This part joins an aluminium gantry beam to the supports on its pedestals, one at each end. One end is fixed, the other floats on guide blocks, and I want the same part for both.

The datum is the joint's centre, x along the beam, y across it. The supports' tops are at 850 mm height, the beam's underside at 870 mm. Below are four pads, 84 x 48 mm, centred at x ±55, y ±127, each with four M6 threads 9 mm deep on a 35 mm square. At the fixed end two 12 mm pins also rise, a round one at (-55, -127) and a diamond pin at (55, 127). The beam covers y -122 to 118. Its 20 mm floor has six 11 mm holes at x 0 and ±80, y ±90, reached from above, and two 12 mm locating holes at (-60, -90) and (60, 90). Stay within 160 mm ahead of the centre. A buffer stop puts about 7 kN on it along y. Eighty a year.

The heights leave exactly 20 mm, so this is a plate with two hole patterns. I mill it from 6061-T6, which expands with the beam, to 220 x 320 mm. That covers the four pads and ends flush at the 160 mm limit.

The pads' inner screws, at y ±109.5, lie under the beam. All sixteen M6 heads are therefore sunk in 6.5 mm counterbores, and the beam sits flat. The beam's screws come from above, so their six holes are tapped M10 through the plate. At 20 kN each, with friction of 0.15, they hold 18 kN against the 7 kN.

Two holes reamed to 11.97 mm hold pressed pins for the beam: a round one at (-60, -90) and a diamond pin at (60, 90), its waist pointing at the round one, so that a small error in the holes' spacing doesn't jam the beam. Two 12 mm holes slip over the support's pins; at the floating end they stay empty. Pins and screws are separate so that a replaced beam comes back square. The plate is left bare.

The part in build123d (millimetres):

```python
"""Beam shoe. Its top, which carries the beam at 870 mm height, lies on z = 0."""

from collections import namedtuple
from build123d import *

UP = (0, 0, 1)
BOTH = (-1, 1)
CLEAR = {3: 3.4, 4: 4.5, 5: 5.5, 6: 6.6, 8: 9, 10: 11, 12: 13.5, 16: 17.5}
COUNTERBORE = {5: (10, 7.5), 6: (11, 6.5), 8: (15, 9), 12: (20, 13)}
BIG_DOWEL = 12
BIG_DOWEL_SEAT = 11.97
Guide = namedtuple("Guide", "width height pitch screw bore sink block_w block_l top gap holes tap tap_depth")
X_GUIDE = Guide(23, 22, 60, 6, 7, (11, 9), 48, 84, 40, 5.5, (35, 35), 6, 9)
BEAM_BOLTS = (80, 180)
BEAM_DOWEL_X = 60
SHOE = (220, 320, 20)
CROSS_RAILS = 254
CROSS_BLOCKS = 110


def grid(dx, dy, nx=2, ny=2, at=(0, 0)):
    return [(at[0] + (i - (nx - 1) / 2) * dx, at[1] + (j - (ny - 1) / 2) * dy) for i in range(nx) for j in range(ny)]


def diagonal(dx, dy):
    return [(s * dx / 2, s * dy / 2) for s in BOTH]


def at_z(z, points):
    return [(x, y, z) for x, y in points]


def facing(way, points):
    return [Plane(origin=p, z_dir=way).location for p in points]


def holes(d, depth, way, points, counterbore=None):
    """Holes into the face that looks along way."""
    with Locations(*facing(way, points)):
        for across, deep in [(d, depth), counterbore] if counterbore else [(d, depth)]:
            Cylinder(across / 2, deep, align=(Align.CENTER, Align.CENTER, Align.MAX), mode=Mode.SUBTRACT)


CROSS_BLOCK_AT = grid(CROSS_BLOCKS, CROSS_RAILS)
SHOE_HOLES = [p for at in CROSS_BLOCK_AT for p in grid(*X_GUIDE.holes, at=at)]
BEAM_HOLES = grid(*BEAM_BOLTS, 3, 2)
BEAM_DOWELS, SEAT_DOWELS = diagonal(2 * BEAM_DOWEL_X, BEAM_BOLTS[1]), diagonal(CROSS_BLOCKS, CROSS_RAILS)

with BuildPart() as shoe:
    with BuildSketch():
        RectangleRounded(*SHOE[:2], 6)
    extrude(amount=-SHOE[2])
    holes(CLEAR[6], SHOE[2], UP, at_z(0, SHOE_HOLES), COUNTERBORE[6])
    holes(10, SHOE[2], UP, at_z(0, BEAM_HOLES))
    holes(BIG_DOWEL_SEAT, SHOE[2], UP, at_z(0, BEAM_DOWELS))
    holes(BIG_DOWEL, SHOE[2], UP, at_z(0, SEAT_DOWELS))

result = shoe.part
```
